Pupils open a model jet's battery bay by hand, and this is the rear half of its lid. Measure from the joint with the front half, the centreline and the sill on which the lid rests.

- Opening: half width 22 mm at the joint, 21 mm at 50 mm aft, 14 mm at 90 mm, 4.6 mm at its end, 125 mm aft.
- Sill: 2.4 mm wide along each side of the opening.
- The top continues the fuselage: 18.5 mm above the sill at the joint, 10 mm at the rear.
- Joint: two 1.75 x 8 mm pins, half in each piece, at ±13 mm, 6 mm up.
- A sprung bolt, 4 mm wide, reaches 3 mm in from the rear end, between 1.8 and 6.2 mm up. It has 0.25 mm of play up, down and to each side.
- Four 3.5 mm leads cross under the joint, 1.5 mm above the sill, at ±3.75 and ±7.25 mm.
- Air may lift it with about 3 N at 35 m/s.
- It must lift out without tools.

Make 100 a year.

The lid carries only about 3 N of suction, so a 0.4 mm PLA skin is enough over most of it. It is printed standing on the front joint, which becomes a 0.8 mm frame for gluing. A 0.25 mm gap all round lets it drop into the opening.

The leads reach 9 mm to each side and 3.25 mm above the sill. An arch 19 mm wide and 9 mm high in the joint frame clears them.

The bolt's load goes into the narrow rear end, which I leave solid. Its pocket is 5.2 mm wide for the 4 mm bolt and 3.75 mm deep for its 3 mm reach. Sideways bolt and lid can stray 0.5 mm together: a pocket 4.6 mm wide would allow only 0.3 mm, and this one allows 0.6 mm. The bolt can lie as low as 1.55 mm above the sill, so the pocket's floor is at 1.3 mm; a floor at 1.7 mm would be 0.15 mm too high, and the bolt could strike the lid's end and leave it unlatched. In return, air can raise the lid's end by up to 0.75 mm before the bolt holds it, in an opening about 10 mm deep there. The hollow ends against this solid stock in a gable, so the print needs no support there. A nick 2.2 mm deep in the top, 118.5 mm aft of the joint, gives a fingernail a hold once the bolt is drawn back.

The part in CadQuery (millimetres):

```python
"""Rear hatch. Y runs toward the nose and Z up; the joint with the front half is at y = 425, the sill at z = 21."""

import math
import cadquery as cq

EDGE = 0.4  # half the thickness of leading and trailing edges
RUN_OUT = 120  # length over which the wing thins toward its trailing edge
LINES = [  # y, half span, half thickness of the wing, crown, keel, half width of the spine
    (-105, 280, 14, 1.5, 1.2, 2),
    (-80, 280, 14, 6, 4, 10),
    (-50, 280, 14, 10.5, 7.5, 17),
    (-16, 280, 14, 14.5, 11, 23),
    (10, 280, 14, 17, 13, 25),
    (60, 277, 14, 21, 17, 27),
    (100, 267, 14, 23.5, 19, 29),
    (130, 253, 14, 25, 20.5, 30),
    (160, 233, 14, 26, 22, 31),
    (205, 200, 13.5, 27.5, 23, 32),
    (250, 166, 13, 29, 24, 33),
    (300, 129, 13.5, 31, 25.5, 34),
    (335, 104, 14.5, 34, 27, 35),
    (370, 83, 16, 37, 29, 35),
    (405, 66, 17, 39.5, 30.5, 35),
    (445, 53, 18, 39.5, 31.5, 34),
    (495, 40, 17.5, 35, 31.5, 31),
    (540, 30, 15.5, 27, 28.5, 25),
    (575, 22, 12, 18.5, 20, 18.5),
    (605, 12.5, 7, 10, 10.5, 10.5),
    (630, 2.5, 1.4, 2, 1.9, 2),
]
Y_TRAIL = 12
Y_FRONT = 540
Y_MID = 300
Y_TAIL = -16
X_ROOT = 58
X_WING = 126
SKIN = 0.4
NOSE_WALL = 1.5
FRAME = 0.8
TALL = 120  # reach of a cut that goes right through
PIN_SOCKET = 2.0
PIN_SHORT = 8
BOSS_D = 3.8
Y_HATCH = 425  # joint of its halves
CANOPY = [(Y_MID, 4.6), (335, 14), (375, 21), (Y_HATCH, 22), (485, 21), (520, 15.5), (Y_FRONT, 9)]  # y, half width
Z_SILL, LEDGE, HATCH_GAP = 21, 2.4, 0.25
X_HATCH_PIN, Z_HATCH_PIN = 13, 27
LATCH = (13, 28, 4.4)
BOLT = (4, 3, 4.4)
Z_LATCH = 25
Y_NAIL = 306.5  # nick by which a fingernail lifts the hatch


def fair(rows, y):
    """The columns of a table at y, on curves that pass through its rows and never overshoot them."""
    k = min(max(sum(r[0] <= y for r in rows) - 1, 0), len(rows) - 2)
    step = rows[k + 1][0] - rows[k][0]
    t = (y - rows[k][0]) / step

    def slope(i, c):
        p, q = ((rows[j + 1][c] - rows[j][c]) / (rows[j + 1][0] - rows[j][0]) for j in (max(i - 1, 0), min(i, len(rows) - 2)))
        return 2 * p * q / (p + q) if p * q > 0 else 0

    return [(1 + 2 * t) * (1 - t) ** 2 * rows[k][c] + t * t * (3 - 2 * t) * rows[k + 1][c] + step * t * (1 - t) * ((1 - t) * slope(k, c) - t * slope(k + 1, c)) for c in range(1, len(rows[0]))]


def lines(y):
    return fair(LINES, y)


def height(x, y, side=1):
    """How far the upper (1) or lower (-1) skin stands from the chord plane: an elliptic wing section, and the spine blended into it."""
    span, thick, crown, keel, spine = lines(y)

    def wing(x):
        t = min(max((x - X_ROOT) / (X_WING - X_ROOT), 0), 1)
        trail = Y_TAIL + (Y_TRAIL - Y_TAIL) * t * t * (3 - 2 * t)
        return EDGE + thick * math.tanh(max(y - trail, 0) / RUN_OUT) * math.sqrt(max(1 - (x / span) ** 2, 0))

    return wing(abs(x)) + ((crown if side > 0 else keel) - wing(0)) * max(1 - abs(x / spine) ** 3, 0) ** 2


def inner_height(x, y, side, wall):
    return height(x, y, side) - wall * math.hypot(1, (height(x + 0.05, y, side) - height(x - 0.05, y, side)) / 0.1)


def section(y, wall=0.0):
    """The outline across the forebody at y, or that of the room behind a wall."""
    span, spine = lines(y)[0], lines(y)[4]
    x1, count = span, 14
    if wall:
        x1 -= wall + NOSE_WALL - SKIN
        while inner_height(x1, y, -1, wall) < 0.4:
            x1 -= 0.02
    last = math.asin(x1 / span)
    crowd = min((math.asin(spine / span) / last - 1 / 8) * 8 / 3, 1)  # more points over the spine
    steps = [k / count for k in range(-count, count + 1)]
    across = [span * math.sin(last * (crowd * t + (1 - crowd) * t**3)) for t in steps]
    top, bottom = ([cq.Vector(x, y, side * inner_height(x, y, side, wall)) for x in across] for side in (1, -1))
    order = [float(k) for k in range(len(across))]
    return cq.Wire.assembleEdges([
        cq.Edge.makeSpline(top, parameters=order),
        cq.Edge.makeLine(top[-1], bottom[-1]),
        cq.Edge.makeSpline(bottom[::-1], parameters=order),
        cq.Edge.makeLine(bottom[0], top[0]),
    ])


def hull(y0, y1, wall=0.0):
    """The forebody from y0 to y1 as one solid, or the room inside it."""
    count = max(round((y1 - y0) / 7), 1)
    return cq.Workplane(obj=cq.Solid.makeLoft([section(y0 + (y1 - y0) * k / count, wall) for k in range(count + 1)]))


def block(x0, x1, y0, y1, z0, z1):
    return cq.Workplane("XY", origin=(x0, y0, z0)).box(x1 - x0, y1 - y0, z1 - z0, centered=False)


def boss(x):
    """Stock round a pin's socket, pointed at its inner end."""
    depth = PIN_SHORT / 2 + 0.6
    return (
        cq.Workplane("XY", origin=(x, Y_HATCH, Z_HATCH_PIN))
        .polyline([(0, 0), (BOSS_D / 2, 0), (BOSS_D / 2, -depth), (0.1, -depth - BOSS_D), (0, -depth - BOSS_D)])
        .close()
        .revolve(360, (0, 0), (0, 1))
    )


def canopy(grow, z0, z1=TALL):
    """The hatch's outline, grown sideways, from z0 up to z1."""
    rows = [(CANOPY[0][0] - 2, CANOPY[0][1] - 0.5), *CANOPY[1:-1], (CANOPY[-1][0] + 2, CANOPY[-1][1] - 0.7)]
    right, left = ([(side * (half + grow), y) for y, half in rows] for side in (1, -1))
    return (
        cq.Workplane("XY", origin=(0, 0, z0))
        .spline(right)
        .lineTo(*left[-1])
        .spline(left[-2::-1], includeCurrent=True)
        .close()
        .extrude(z1 - z0)
    )


# The hatch's solid rear end, gabled so that it prints without support
point = Y_NAIL + 2
keeper_stock = (
    cq.Workplane("XY")
    .polyline([(-15, Y_MID - 1), (15, Y_MID - 1), (15, point + 18), (0, point), (-15, point + 18)])
    .close()
    .extrude(TALL, both=True)
)

end = Y_MID + HATCH_GAP
y0, y1 = end + 1.5, Y_HATCH - FRAME

inside = (
    hull(y0, y1, SKIN)
    .intersect(canopy(-HATCH_GAP - SKIN, Z_SILL + 0.6))
    .cut(boss(X_HATCH_PIN))
    .cut(boss(-X_HATCH_PIN))
    .cut(keeper_stock)
)

# The opening inside the sill's ledge
under = (
    canopy(-LEDGE - 1, Z_SILL - 1, Z_SILL + 1)
    .intersect(block(-TALL, TALL, y0, y1, -TALL, TALL))
    .cut(keeper_stock)
)

# arch for the supply leads
arch = cq.Workplane("XY", origin=(0, Y_HATCH, Z_SILL)).box(19, 4, 18).edges("|Y").fillet(3)

sockets = (
    cq.Workplane("XZ", origin=(0, Y_HATCH, Z_HATCH_PIN))
    .pushPoints([(X_HATCH_PIN, 0), (-X_HATCH_PIN, 0)])
    .circle(PIN_SOCKET / 2)
    .extrude(PIN_SHORT / 2 + 0.2)
)

# keeper for the bolt, with room for its play and the lid's
floor = Z_LATCH - LATCH[2] / 2
keeper = block(-BOLT[0] / 2 - 0.6, BOLT[0] / 2 + 0.6, Y_MID - 1, Y_MID + BOLT[1] + 1, floor - 0.5, floor + BOLT[2] + 0.4)

crown = lines(Y_NAIL)[2]
nick = (
    cq.Workplane("YZ")
    .polyline([(Y_NAIL - 4, crown + 1), (Y_NAIL, crown - 2.2), (Y_NAIL - 1.2, crown + 1)])
    .close()
    .extrude(TALL, both=True)
)

hatch = (
    hull(Y_MID, Y_HATCH)
    .intersect(canopy(-HATCH_GAP, Z_SILL))
    .cut(block(-TALL, TALL, end - 5, end, -TALL, TALL))
    .cut(inside)
    .cut(under)
    .cut(arch)
    .cut(sockets)
    .cut(keeper)
    .cut(nick)
)

result = hatch
```
